Design the ring that closes the top of a turbomolecular pump's stator stack and passes the casing's pressure down to it, around 180 mm rotor blades that turn at 36,000 rpm. Heights count from the top of the uppermost stator's rim, which is two half discs of 0.76 mm aluminium sheet, 186.6 mm across; below it an aluminium spigot of 186.9 mm ends at -0.76 mm, with a shoulder 1.2 mm lower, and above it the casing has a 190 mm bore and a ledge at 23.24 mm that reaches in to 183 mm. Between ring and ledge goes a rubber ring of 184 mm bore and 2.5 mm cord, to be squeezed to 2 mm, which must absorb 0.1 mm of error in the stack's height; the place is in clean high vacuum, is baked at 100 °C, and takes 400 parts a year.

The rubber has to do the pressing here, because a metal stop would let a stack 0.1 mm too tall hold the casing off its seat. I put the rubber's seat at 23.24 - 2 = 21.24 mm. A 183.8 mm collar inside it rises 1.5 mm further, keeps the cord away from the blades and ends 0.5 mm under the ledge. The cord's 4.9 mm² lies in a space 3.1 mm wide and 2 mm high, so it has room to spread.

At the bottom a 187 mm skirt, 1.76 mm deep, surrounds the stator halves and centres on the spigot with 0.1 mm of play. It stays 0.2 mm off the shoulder, so that the sheet rim is what gets clamped.

The ring is turned from 6061 tube, which grows with the aluminium spigot in a bake. Its 181.6 mm bore clears the blades by 0.8 mm a side, and its 189.4 mm outside clears the casing by 0.3 mm.

The part in CadQuery (millimetres):

```python
"""Top spacer."""

import cadquery as cq

LEG_H = 71
FOOT_H = 10
FOOT_SUNK = 4
CHASSIS_H = 35
BODY_H = 138
CASING_FOOT_T = 14
BARREL_H = 98
WELD_SEAT = 2
LEDGE_DROP = 7
STATOR_T = 0.76
GAP = 1
LOWER, MIDDLE, UPPER = 3.5, 5.5, 8.5  # stator heights
STAGES = 3 * [(LOWER, 4)] + 2 * [(MIDDLE, 6)] + [(UPPER, 8), (UPPER, 14)]  # stator height, row height
PITCHES = [stator + row + 2 * GAP for stator, row in STAGES]
SPACER_D = 189.4
SPACER_BORE = 181.6
NEST_D = 187
NEST_H = 1.2
STACK_RING_D = 184
STACK_RING_H = 2
STACK_PLAY = 0.5
DRUM_AT = 69
DRAG_H = 74
LEVELS = [DRAG_H + sum(PITCHES[:i]) for i in range(len(PITCHES) + 1)]  # stators' undersides, over the drum's lower edge
LEG_Z = FOOT_H - FOOT_SUNK
CHASSIS_Z = LEG_Z + LEG_H
BODY_Z = CHASSIS_Z + CHASSIS_H
ROTOR_Z = BODY_Z + DRUM_AT
CASING_Z = BODY_Z + BODY_H
BARREL_Z = CASING_Z + CASING_FOOT_T - WELD_SEAT
SHOULDER_Z = BARREL_Z + BARREL_H

NEST_CHAMFER = 0.2
RIM_CHAMFER = 0.3

pitch = SHOULDER_Z - LEDGE_DROP - STACK_PLAY - ROTOR_Z - LEVELS[6]
spigot = STACK_RING_D - 0.2
lip = STACK_RING_H - STACK_PLAY

top, skirt = pitch - STATOR_T, -STATOR_T - NEST_H + 0.2

result = (
    cq.Workplane("XZ")
    .polyline([
        (SPACER_BORE / 2, 0),
        (NEST_D / 2, 0),
        (NEST_D / 2, skirt + NEST_CHAMFER),
        (NEST_D / 2 + NEST_CHAMFER, skirt),
        (SPACER_D / 2, skirt),
        (SPACER_D / 2, top - lip - RIM_CHAMFER),
        (SPACER_D / 2 - RIM_CHAMFER, top - lip),
        (spigot / 2, top - lip),
        (spigot / 2, top),
        (SPACER_BORE / 2, top),
    ])
    .close()
    .revolve(360, (0, 0, 0), (0, 1, 0))
)
```
